- What it does: drives the hollow input of the reducer that turns a robot arm on its base.
- Datum: end face of that input, looking down. The input is 42 mm outside, with six M3 threads on a 35.5 mm circle.
- Mating pinion: module 1, 46 teeth, 20°, axis 50.5 mm away; its teeth lie 2 to 12 mm below the datum. The step-up to the motor must be close to 1.2.
- A fixed cable tube, 27 mm outside, passes through the middle.
- The grease case leaves a round room of 62 mm.
- Peak torque 3.2 N m, top speed 5,000 rpm, both directions, many starts.
- Runs in semi-fluid grease; noise and play count, because play shows at the tool.
- 1,500 a year.

The centre distance settles the teeth: 2 × 50.5 − 46 = 55, a ratio of 1.196. The tips are 57 mm across and clear the 62 mm room.

Strength is easy. 3.2 N m at 27.5 mm is 116 N, and over a 10 mm face that is about 28 N/mm² at the root. Speed is what matters: the pitch line runs at π × 0.055 × 5,000 / 60 = 14 m/s. So the wheel is turned and hobbed in quenched and tempered 42CrMo4, and only a skin of about 0.2 mm is nitrided, to keep its form; induction would harden these teeth, 1.5 mm thick, right through. The pilot is ground, the flanks are honed from it and then superfinished.

- A recess 42.02 mm wide and 2 mm deep centres the wheel on the input.
- A 48 mm hub, 4 mm high, drops the teeth to the pinion's level.
- The 29 mm bore leaves 1 mm round the cable tube.
- Each tooth is thinned by 0.06 mm, enough to run freely without much play.

The part in FreeCAD (millimetres):

```python
"""Swivel wheel, hub up. z = 0 is its lower face; the datum, the end face of the reducer's input, lies at z = 12."""

import math
import FreeCAD as App
import Part
from FreeCAD import Vector

LEAD = 0.5  # lead-in chamfer of seats and spigots
CLEAR = {3: 3.4}
SIZE_25 = {"bore": 29, "end": 42, "end_pcd": 35.5}
SEAT_DEPTH = 2
MODULE, WHEEL_TEETH, GEAR_WIDTH, BACKLASH = 1, 55, 10, 0.06
WHEEL_HUB = (48, 4)


def polar(radius, degrees, z=0):
    return Vector(radius * math.cos(math.radians(degrees)), radius * math.sin(math.radians(degrees)), z)


def gear_outline(teeth):
    """Involute spur teeth, 20 degrees; a tooth stands on +x."""
    pitch_r = MODULE * teeth / 2
    base_r, root_r, tip_r = pitch_r * math.cos(math.radians(20)), pitch_r - 1.25 * MODULE, pitch_r + MODULE

    def half(r):
        roll = math.acos(min(base_r / r, 1))
        return math.degrees((math.pi * MODULE / 2 - BACKLASH) / (2 * pitch_r) + math.tan(math.radians(20)) - math.radians(20) - math.tan(roll) + roll)

    edges = []
    for k in range(teeth):
        mid, flank = 360 * k / teeth, (root_r, pitch_r, tip_r)
        edges.append(Part.Arc(*(polar(r, mid - half(r)) for r in flank)).toShape())
        edges.append(Part.LineSegment(polar(tip_r, mid - half(tip_r)), polar(tip_r, mid + half(tip_r))).toShape())
        edges.append(Part.Arc(*(polar(r, mid + half(r)) for r in flank[::-1])).toShape())
        edges.append(Part.LineSegment(polar(root_r, mid + half(root_r)), polar(root_r, mid + 360 / teeth - half(root_r))).toShape())
    return Part.Face(Part.Wire(edges))


WHEEL_PILOT = SIZE_25["end"] / 2 + 0.01
WHEEL_TOP = GEAR_WIDTH + WHEEL_HUB[1]

wheel = gear_outline(WHEEL_TEETH).extrude(Vector(0, 0, GEAR_WIDTH))
wheel = wheel.fuse(Part.makeCylinder(WHEEL_HUB[0] / 2, WHEEL_HUB[1], Vector(0, 0, GEAR_WIDTH)))

# bore, and the seat with its lead-in
wheel = wheel.cut(Part.makeCylinder(SIZE_25["bore"] / 2, WHEEL_TOP + 2, Vector(0, 0, -1)))
wheel = wheel.cut(Part.makeCylinder(WHEEL_PILOT, SEAT_DEPTH + 1, Vector(0, 0, WHEEL_TOP - SEAT_DEPTH)))
wheel = wheel.cut(Part.makeCone(WHEEL_PILOT, WHEEL_PILOT + 2 * LEAD, 2 * LEAD, Vector(0, 0, WHEEL_TOP - LEAD)))

# screw holes
for k in range(6):
    wheel = wheel.cut(Part.makeCylinder(CLEAR[3] / 2, WHEEL_TOP + 2, polar(SIZE_25["end_pcd"] / 2, 360 * k / 6, -1)))

result = wheel.removeSplitter()
Part.show(result)
```
